Each of the four number wheels in an outdoor padlock has to click into ten positions and stay there, under a push of about 2 N from behind. The wheels share an upright axis, are 21.8 mm across and 4 mm high, and repeat every 6.6 mm; their flutes are 3 mm wide with 35° flanks, and one of them rests 18° to the side of straight back. On that side the body has a flat seat 3 mm behind the axis, with two 2.4 mm studs 17.5 mm out, 5.3 and 18.5 mm above the bottom wheel's underside, whose ends are riveted over; its windows to the wheels are at least 3.8 mm high, and its back, which is shallowest at the bottom wheel, comes in there from 12.7 mm behind the axis at the middle to 7.9 mm at 13.4 mm out. We need 100,000 sets a year that stand salt air.

One stamping can serve all four wheels: a spine on the two studs, with a finger for each wheel. It is 0.3 mm stainless spring strip, type 301, made in a progressive die.

From the seat each finger rises at 65° and then runs 9 mm along the slanting back, which gives it length to flex in a shallow space. It is 3.2 mm wide and passes its 3.8 mm window with 0.3 mm to spare on each side. The end is bent to a V nose with an outer radius of 1.5 mm, which sits on both flanks of a flute and centres the wheel.

Bends have an inner radius of 1.2 mm, four times the thickness. The fingers flex most where they leave the spine, so their roots are rounded to 1.2 mm as well. The shape is that of the fitted leaf; the die bends each finger 7° further in to give the push, which is still to be measured.

CAD program (CadQuery, mm):

```python
"""Detent leaf. Four fingers on a riveted spine, each with a V nose that drops into its wheel's flutes.

The wheels turn about the z axis, and +x points to the back. z = 0 is the leaf's lower edge, 0.4 mm above the
bottom wheel's underside.
"""

from math import cos, radians, sin, tan
import cadquery as cq

BACK_FLANK = 27
WHEELS, DIGITS, PITCH, WHEEL_W, FIRST_WHEEL = 4, 10, 6.6, 4, 10.5
RIM_R = 10.9
FLUTE_W = 3
FLUTE_FLANK = 35
FIT = 0.1
LEAF_STUD_Y = -17.5
LEAF_STUD_D = 2.4
LEAF_T, LEAF_R, LEAF_SEAT, LEAF_END, RISER, FORK, FORK_R = 0.3, 1.2, 3, -19.5, 65, 1.3, 1.2
FINGER_W = 3.2
FINGER_L = 9
VEE_W = 3.8
VEE_FLANK = 40
STEP = 360 / DIGITS
WHEEL_Z = [FIRST_WHEEL + i * PITCH for i in range(WHEELS)]
FLUTE_APEX = (RIM_R**2 - FLUTE_W**2 / 4) ** 0.5 - FLUTE_W / 2 * tan(radians(FLUTE_FLANK))
LEAF_LOW = FIRST_WHEEL + (WHEEL_W - FINGER_W) / 2
LEAF_H = (WHEELS - 1) * PITCH + FINGER_W
LEAF_STUDS = [(LEAF_STUD_Y, z + (WHEEL_W + PITCH) / 2) for z in WHEEL_Z[::2]]
FAR = 16  # outside the lock, along x


def turned(x, y, angle):
    """The point (x, y), turned about the origin."""
    c, s = cos(radians(angle)), sin(radians(angle))
    return cq.Vector(x * c - y * s, x * s + y * c, 0)


def leaf_path():
    """The corners of the leaf's middle line: end of the spine, root, knee, shoulder, nose and tip. The nose lies in a rear flute."""
    apex = FLUTE_APEX + (LEAF_R + LEAF_T) / cos(radians(FLUTE_FLANK)) - (LEAF_R + LEAF_T / 2) / cos(radians(VEE_FLANK))
    vee = [turned(apex + abs(y) * tan(radians(VEE_FLANK)), y, -STEP / 2) for y in (-VEE_W / 2, 0, VEE_W / 2)]
    knee, x = vee[0] - turned(0, FINGER_L, -BACK_FLANK), LEAF_SEAT + LEAF_T / 2
    return [cq.Vector(x, LEAF_END, 0), cq.Vector(x, knee.y - (knee.x - x) / tan(radians(RISER)), 0), knee, *vee]


def leaf_side(path, distance):
    """The corners of a line beside the path, to its left if the distance is positive."""
    normals = [cq.Vector(0, 0, 1).cross((b - a).normalized()) for a, b in zip(path, path[1:])]
    return [
        p + (m + n) * (distance / (1 + m.dot(n)))
        for p, m, n in zip(path, normals[:1] + normals, normals + normals[-1:])
    ]


path = leaf_path()
riser = (path[2] - path[1]).normalized()
fork = path[1] + riser * FORK

left, right = leaf_side(path, LEAF_T / 2), leaf_side(path, -LEAF_T / 2)
leaf = cq.Workplane("XY").polyline(left + right[::-1]).close().extrude(LEAF_H)

# the leaf bends right at the root and the nose, left at the knee and the shoulder
inner = [right[1], left[2], left[3], right[4]]
outer = [left[1], right[2], right[3], left[4]]
for corners, radius in ((inner, LEAF_R), (outer, LEAF_R + LEAF_T)):
    for p in corners:
        leaf = leaf.edges(cq.selectors.NearestToPointSelector((p.x, p.y, LEAF_H / 2))).fillet(radius)

gaps = (
    cq.Workplane(cq.Plane(origin=fork, xDir=riser, normal=(0, 0, 1)))
    .pushPoints([(0, 0, FINGER_W + i * PITCH) for i in range(WHEELS - 1)])
    .box(FAR, 2 * FAR, PITCH - FINGER_W, centered=(False, True, False))
)
leaf = leaf.cut(gaps)

# the fingers flex most where they leave the spine
leaf = (
    leaf.edges()
    .filter(lambda e: (cq.Vector(e.Center().x, e.Center().y, 0) - fork).Length < LEAF_T / 4)
    .fillet(FORK_R)
)

stud_holes = (
    cq.Workplane("YZ")
    .pushPoints([(y, z - LEAF_LOW) for y, z in LEAF_STUDS])
    .circle(LEAF_STUD_D / 2 + FIT)
    .extrude(FAR)
)
result = leaf.cut(stud_holes)
```
